We need the red fairing that runs nose to tail along the right of a toy car's deck. Datum: x right from the car's middle, y forward from the rear axle, z up from the hull's seam.

On the middle line the deck is at z 40.2 at y 23, 35.4 at y 100 and 37.8 at y 141. It drops to the seam at y -26 and 185, and falls away gently sideways. A centre trim, fitted afterwards, covers everything within x 13.6. The deck has 2.1 mm pilot holes for 2.6 × 8 screws at x 7.5, y 21 and 131. A 15 mm round plug stands at x 30.6, y 19. Around it a raised step, up to z 43, starts at x 20.5 and runs from the tail to y 39. A panel 2.2 mm proud of the deck starts at x 17 and runs from y 21 to 142. At the tail the bumper, also fitted afterwards, widens below z 10, to x 18.6 at z 1. At the nose a lamp housing starts at x 21.3, up to about z 17. Stay inside x 38 and below z 62.

Children will lift the 0.73 kg car by it, outdoors and wet. 100,000 a year.

This is a long visible shell that gets grabbed and scraped, so I mould it in red ABS: the colour goes right through. It is open underneath, with walls of about 1.6 mm, and draws straight up.

The inner wall is nearly flat, from x 13.5 with 0.6° of draft, so it closes against the centre trim. Two lugs, 8 mm wide and about 2 mm thick, reach inward under that trim, which then hides both screws.

Only the lugs bear on the deck. Elsewhere the edge is cut to the deck's shape with about 0.15 mm of gap, and beside the raised step the outer wall stops 1.8 mm short. A long moulding that warps a little therefore still sits down on its screws.

The crest rises to z 55 at y 141. The foot stays near x 22 at y 19, to pass the round plug, and widens to about 33 further forward. Two fine panel lines are moulded in.

CAD program (CadQuery, mm):

```python
"""Right sweep."""

import math
import cadquery as cq

DRAFT = 0.7
TRIM_WALL = 1.6
CLEAR_D = 2.9
SCRIBE_W, SCRIBE_DEPTH = 0.5, 0.35
HULL_HALF = 52
TAIL = -40
NOSE = 200
SKY = 65
RIM_Z, LEDGE_Z = -1.2, 0.1  # the deck's rim ends just under the seam; the sweep stops just above it
DECK_KEEL = [(-26.5, RIM_Z), (-24.6, 12), (-19.3, 24), (-9.3, 33.6), (5, 38.8), (23, 40.2), (55, 38.3), (100, 35.4), (141, 37.8), (160, 36.5), (175, 28.8), (183, 14.3), (185, RIM_Z)]
DECK_SIDE = [(-18.3, RIM_Z), (-17, 9), (-13.6, 17.8), (-6, 24.8), (5.5, 29), (23, 30.5), (55, 29.3), (100, 27.3), (140, 29.8), (156, 28.8), (168.5, 23.4), (175.2, 11.8), (177, RIM_Z)]
PANEL_RISE = 2.2
PANEL_PLAN = [(52.5, 86), (45.5, 107), (37.5, 125), (29.5, 142)]  # the shoulder panel's outer crease
PANEL_REAR_Y, PANEL_INNER_X = 21, 17
BAND_X = (20.5, 38.5)
BAND_INNER = [(-26.8, LEDGE_Z), (-25.7, 11), (-22.3, 22), (-15.5, 31), (-5, 37.3), (8, 41.7), (19, 43.3), (29, 43), (40, 40.3), (49, 34.5)]
BAND_OUTER = [(-24.6, LEDGE_Z), (-23.5, 10), (-20.4, 19.5), (-14, 28), (-4, 34.3), (8, 38.4), (19, 40), (29, 39.8), (40, 37), (49, 31)]
BAND_NOSE = [(38.5, 19), (33.5, 32), (20.5, 39)]
SWEEP_X = 13.5
SWEEP_ROWS = [
    (-30, -3, 21.6, -25.4, -3), (-29.7, 7, 21.8, -24.5, 6.5), (-28.3, 17.5, 22, -22.3, 16), (-24.6, 27.8, 22.2, -18.8, 25), (-17, 37, 22.4, -12.8, 32.2), (-4.5, 43.6, 22.4, -2.3, 37.5),
    (13, 46.7, 22.4, 13.5, 40.7), (33, 46.3, 22, 33, 40.8), (54, 46, 24, 54, 38.3), (77, 47.7, 27.8, 77, 35.8), (102, 50.7, 31.3, 102, 34.5), (124, 53.6, 32.8, 125, 35),
    (141, 55.2, 32.3, 142, 35.6), (156, 53.8, 29.8, 154.5, 35.6), (169.5, 48.4, 26, 164.5, 33.2), (180.3, 38.6, 22.8, 173.3, 27.8), (185.5, 26, 21.2, 179, 19.8), (186.9, 12, 20.9, 182, 10), (187.3, -3, 20.8, 183.5, -3)]
SWEEP_RELIEF, SWEEP_GAP = 1.8, 0.15  # its outer wall stops short of the step in the deck, and only its lugs bear
SWEEP_TAIL_Z = 10  # where its rear tip starts to slant out
SWEEP_LUGS = [(21, 42), (131, 39.4)]  # (y, top)
SWEEP_LUG_X, SWEEP_LUG_W = 7.5, 8
SWEEP_SCRIBES = [[(13, 139), (22.8, 140.2), (23, 155), (22, 167), (20.8, 176)], [(13, -20.5), (16, -19.3), (21.5, -21)]]


def slope(degrees):
    return math.tan(math.radians(degrees))


def lines(points):
    return [cq.Edge.makeLine(a, b) for a, b in zip(points, points[1:])]


def ruled(low, high):
    """A solid ruled between outlines, whose flat sides are true planes."""
    faces = [cq.Face.makeFromWires(cq.Wire.assembleEdges(edges)) for edges in (low, high)]
    for a, b in zip(low, high):
        if a.geomType() == "LINE":
            corners = [a.startPoint(), a.endPoint(), b.endPoint(), b.startPoint()]
            faces.append(cq.Face.makeFromWires(cq.Wire.makePolygon(corners, close=True)))
        else:
            faces.append(cq.Face.makeRuledSurface(a, b))
    return cq.Workplane(obj=cq.Solid.makeSolid(cq.Shell.makeShell(faces)))


def peg(x, y, d, z0, z1, draft=DRAFT):
    """A boss or core pin, d across at z0, that narrows toward z1."""
    h = z1 - z0
    return cq.Workplane(obj=cq.Solid.makeCone(d / 2, d / 2 - h * slope(draft), h, cq.Vector(x, y, z0), cq.Vector(0, 0, 1)))


def block(xs, ys, z0, z1, draft=DRAFT):
    """A block of that plan at z0, which narrows toward z1."""
    (x0, x1), (y0, y1) = xs, ys
    return (
        cq.Workplane("XY", origin=((x0 + x1) / 2, (y0 + y1) / 2, z0))
        .rect(x1 - x0, y1 - y0)
        .extrude(z1 - z0, taper=draft)
    )


def scribe(path, z0, z1):
    """A thin upright blade along an (x, y) path, for a panel line."""
    ring = path + path[-2:0:-1]
    sides = []
    for a, p, b in zip(ring[-1:] + ring[:-1], ring, ring[1:] + ring[:1]):
        m, n = (cq.Vector(-v.y, v.x, 0).normalized() for v in (cq.Vector(p) - cq.Vector(a), cq.Vector(b) - cq.Vector(p)))
        for v in (m, n) if a == b else ((m + n) * (1 / (1 + m.dot(n))),):
            q = cq.Vector(p) + v * (SCRIBE_W / 2)
            sides.append((q.x, q.y))
    return cq.Workplane("XY", origin=(0, 0, z0)).polyline(sides).close().extrude(z1 - z0)


def lowered(body, by):
    return body.translate((0, 0, -by))


def arch(x, points, pattern, closed_aft=False):
    """A section along the hull: a spline through (y, z) points, closed by its chord. Sections of one loft share the spacing of pattern."""
    steps = [0.0]
    for a, b in zip(pattern, pattern[1:]):
        steps.append(steps[-1] + math.dist(a, b))
    spots = [cq.Vector(x, y, z) for y, z in points]
    ways = [cq.Vector(0, slope(2.5), 1), (spots[-1] - spots[-2]).normalized() if closed_aft else cq.Vector(0, slope(2.5), -1)]
    ways = [way * ((spots[i] - spots[j]).Length / abs(steps[i] - steps[j])) for way, (i, j) in zip(ways, ((1, 0), (-1, -2)))]
    corners = [spots[-1], cq.Vector(x, spots[-1].y, spots[0].z), spots[0]] if closed_aft else [spots[-1], spots[0]]
    return [cq.Edge.makeSpline(spots, tangents=ways, parameters=steps, scale=False), *lines(corners)]


def swollen(points, by):
    """An arch made larger by so much at both ends and at its crown."""
    (tail, base), nose = points[0], points[-1][0]
    middle, height = (tail + nose) / 2, max(abs(z - base) for _, z in points)
    return [(middle + (y - middle) * (1 + by / (nose - middle)), base + (z - base) * (1 + by / height)) for y, z in points]


def deck(grow=0.0):
    """A body whose arches change with the square of the distance from the hull's middle."""
    sections = [
        cq.Wire.assembleEdges(arch(x, swollen(points, grow), DECK_KEEL))
        for x, points in ((-HULL_HALF, DECK_SIDE), (0, DECK_KEEL), (HULL_HALF, DECK_SIDE))
    ]
    return cq.Workplane(obj=cq.Solid.makeLoft(sections))


def band():
    """The raised band over the right rear shoulder."""
    ends = [arch(x, points, BAND_INNER, True) for x, points in ((BAND_X[0] - 1, BAND_INNER), (BAND_X[1] + 1, BAND_OUTER))]
    plans = []
    for z, less in ((-1, 0), (45, 46 * slope(DRAFT))):
        nose = [cq.Vector(x - less * k, y - less * (1 - abs(k) / 2), z) for (x, y), k in zip(BAND_NOSE, (1, 0.6, -1))]
        corners = [nose[2], cq.Vector(nose[2].x, TAIL, z), cq.Vector(nose[0].x, TAIL, z), nose[0]]
        plans.append([cq.Edge.makeThreePointArc(*nose), *lines(corners)])
    return ruled(*ends).intersect(ruled(*plans))


def panel():
    """The raised panel along the right shoulder."""
    plans = []
    for z, less in ((20, 0), (44, 24 * slope(2))):
        crease = [cq.Vector(x - less, y - 2 * less, z) for x, y in PANEL_PLAN]
        inner, rear = PANEL_INNER_X + less, PANEL_REAR_Y + less
        corners = [crease[-1], cq.Vector(inner, crease[-1].y, z), cq.Vector(inner, rear, z), cq.Vector(crease[0].x, rear, z), crease[0]]
        plans.append([cq.Edge.makeSpline(crease), *lines(corners)])
    return lowered(deck(), -PANEL_RISE).intersect(ruled(*plans))


def sweep_body(wall=0.0):
    """The right sweep, run on into the deck, or the room in it."""
    sections = []
    for y, z, foot_x, foot_y, foot_z in SWEEP_ROWS:
        foot, rise = cq.Vector(0, foot_y, foot_z), cq.Vector(0, y - foot_y, z - foot_z)
        at = lambda x, h: foot + cq.Vector(x, 0, 0) + rise.normalized() * h
        h, start, end = rise.Length - wall, SWEEP_X - 1, foot_x - wall * 1.1
        width = end - start
        full = 1.2 - width / 29  # the narrow ends are squarer than the middle
        crown = [at(start, h), at(start + (0.25 + full / 2) * width, h + 0.2), at(end - 0.06 * width, full * h), at(end + 0.14 * width, -5 - wall / 2)]
        sections.append(cq.Wire.assembleEdges([cq.Edge.makeBezier(crown), *lines([crown[-1], at(start, -5 - wall), crown[0]])]))
    return cq.Workplane(obj=cq.Solid.makeLoft(sections))


def sweep_tail():
    """Under the slanted rear tip of the right sweep."""
    return (
        cq.Workplane("XZ", origin=(0, -15, 0))
        .polyline([(SWEEP_X - 3, SWEEP_TAIL_Z + 4.3), (BAND_X[0] + 0.6, -0.6), (SWEEP_X - 3, -0.6)])
        .close()
        .extrude(-15 - TAIL)
    )


def sweep_seats(gap):
    """Deck, panel and band under the right sweep, swollen by about that gap."""
    def swell(body):
        center = body.val().BoundingBox().center
        about = cq.Vector(center.x, center.y, LEDGE_Z)
        return cq.Workplane(obj=body.val().translate(about * -1).scale(1 + gap / 25).translate(about))

    step = swell(band())
    return [deck(gap), swell(panel()), step, step.translate((-SWEEP_RELIEF - gap, 0, 0))]


def sweep_lug(y, top):
    spread = (top - 30) * slope(DRAFT)
    half = SWEEP_LUG_W / 2 + spread
    return block((SWEEP_LUG_X - 3.6 - spread, SWEEP_X + TRIM_WALL + spread), (y - half, y + half), 30, top)


def make_right_sweep():
    body = sweep_body()
    sweep = body.intersect(block((SWEEP_X, 40), (TAIL, NOSE), LEDGE_Z + 0.1, SKY, 0.6))
    sweep = sweep.cut(sweep_body(TRIM_WALL).intersect(block((SWEEP_X + TRIM_WALL, 40), (TAIL, NOSE), -5, SKY, 0.6)))
    for seat in (*sweep_seats(SWEEP_GAP), sweep_tail()):
        sweep = sweep.cut(seat)
    for y, top in SWEEP_LUGS:
        sweep = sweep.union(sweep_lug(y, top).cut(deck()))
    for path in SWEEP_SCRIBES:
        sweep = sweep.cut(scribe(path, 20, 60).cut(lowered(body, 1.5 * SCRIBE_DEPTH)))
    for y, top in SWEEP_LUGS:
        sweep = sweep.cut(peg(SWEEP_LUG_X, y, CLEAR_D, 30, top + 1, -0.3))
    return sweep


result = make_right_sweep()
```
